How do you pin a disposable syringe's plunger to a wooden lever? We need an answer for three rams per kit, in a kit that sells 5,000 a year. Use two equal plates for each plunger, so 30,000 plates.

The datum is the middle of the plunger's thumb disc, which is 11.1 mm across and 1.6 mm thick. On the syringe side two crossed ribs, 1 mm thick, run from it along the plunger. They are 5 mm across at the disc and slowly widen. On the other side, 8.5 mm from the disc, lies the joint's pin, a 3 mm screw square to the plunger.

The ram pushes with up to 26 N and pulls with about 5 N. The pair has to fit between cheeks 18.6 mm apart along the pin. It must come off with a screwdriver, and the plunger may not be drilled or glued.

The plates lie on either side of one rib, 1 mm apart, so the pair is 6 mm thick. Each has a cross slot of 1.9 x 11.4 mm, through which the thumb disc stands. Push and pull both pass from disc to wood, and the plunger stays as bought. The second rib lies in a 1.9 mm slot that is open at the rear edge.

That open slot splits the wood behind the disc, so the head is 18 mm wide. This leaves 3.3 mm beyond each end of the cross slot to carry the two halves; they see only the weaker pull.

One 2.5 mm screw, 6 mm long, bites the round end of a 1.8 mm slot in both plates, 3.3 mm from the middle of the disc, and keeps the pair together. The nose narrows to 10 mm round the 3.2 mm pin hole, with 2.9 mm of wood beyond it.

Laser-cut plywood of 2.5 mm needs no tooling, and both plates are the same piece.

The model, in build123d:

```python
"""Clevis plate."""

from build123d import *

PLY = 2.5  # laser-grade basswood plywood; it varies by 0.2
CORNER_R = 2.5
SMALL_R = 1.5
SLIT, SLIT_PLAY = 1.9, 0.3  # takes a syringe's flange, thumb disc or rib, and keys it by its width
PIVOT_HOLE = 3.2
PILOT = 1.8
RAM = dict(outer=10.4, bore=9, length=56, flange=(18.4, 11.2), thumb=11.1, rib=7.4, neck=5, piston=6, ml=3)
CONTROL = dict(outer=14, bore=12.4, length=58, flange=(26.6, 14.2), thumb=14.5, rib=10.6, neck=7, piston=8, ml=5)
CLEVIS_PIN, CLEVIS_BACK, CLEVIS_SHOULDER, CLEVIS_SCREW = 8.5, 3.5, 3.5, 3.3
CLEVIS_W, CLEVIS_NOSE_W, CLEVIS_END = 18, 10, 4.5
RAM_FLANGE_SLOT, RACK_FLANGE_SLOT, THUMB_SLOT = (width + SLIT_PLAY for width in (RAM["flange"][1], CONTROL["flange"][1], RAM["thumb"]))
LEFT = (Align.MIN, Align.CENTER)
RIGHT = (Align.MAX, Align.CENTER)


def thumb_slot():
    """A cross-shaped opening for a plunger's thumb disc and rib, and for the screw that bites both plates of a pair."""
    with BuildSketch(mode=Mode.PRIVATE) as slot:
        Rectangle(SLIT, THUMB_SLOT)
        Rectangle(2 * CLEVIS_BACK, SLIT, align=LEFT)
        Rectangle(CLEVIS_SCREW, PILOT, align=RIGHT)
        with Locations((-CLEVIS_SCREW, 0)):
            Circle(PILOT / 2)
    return slot.sketch


with BuildPart() as plate:
    with BuildSketch() as plan:
        with Locations((CLEVIS_BACK, 0)):
            RectangleRounded(CLEVIS_BACK + CLEVIS_SHOULDER, CLEVIS_W, SMALL_R, align=RIGHT)
        Rectangle(CLEVIS_PIN + CLEVIS_END, CLEVIS_NOSE_W, align=RIGHT)
        fillet(plan.vertices().group_by(Axis.X)[0], CORNER_R)
        add(thumb_slot(), mode=Mode.SUBTRACT)
        with Locations((-CLEVIS_PIN, 0)):
            Circle(PIVOT_HOLE / 2, mode=Mode.SUBTRACT)
    extrude(amount=PLY)

result = plate.part
```
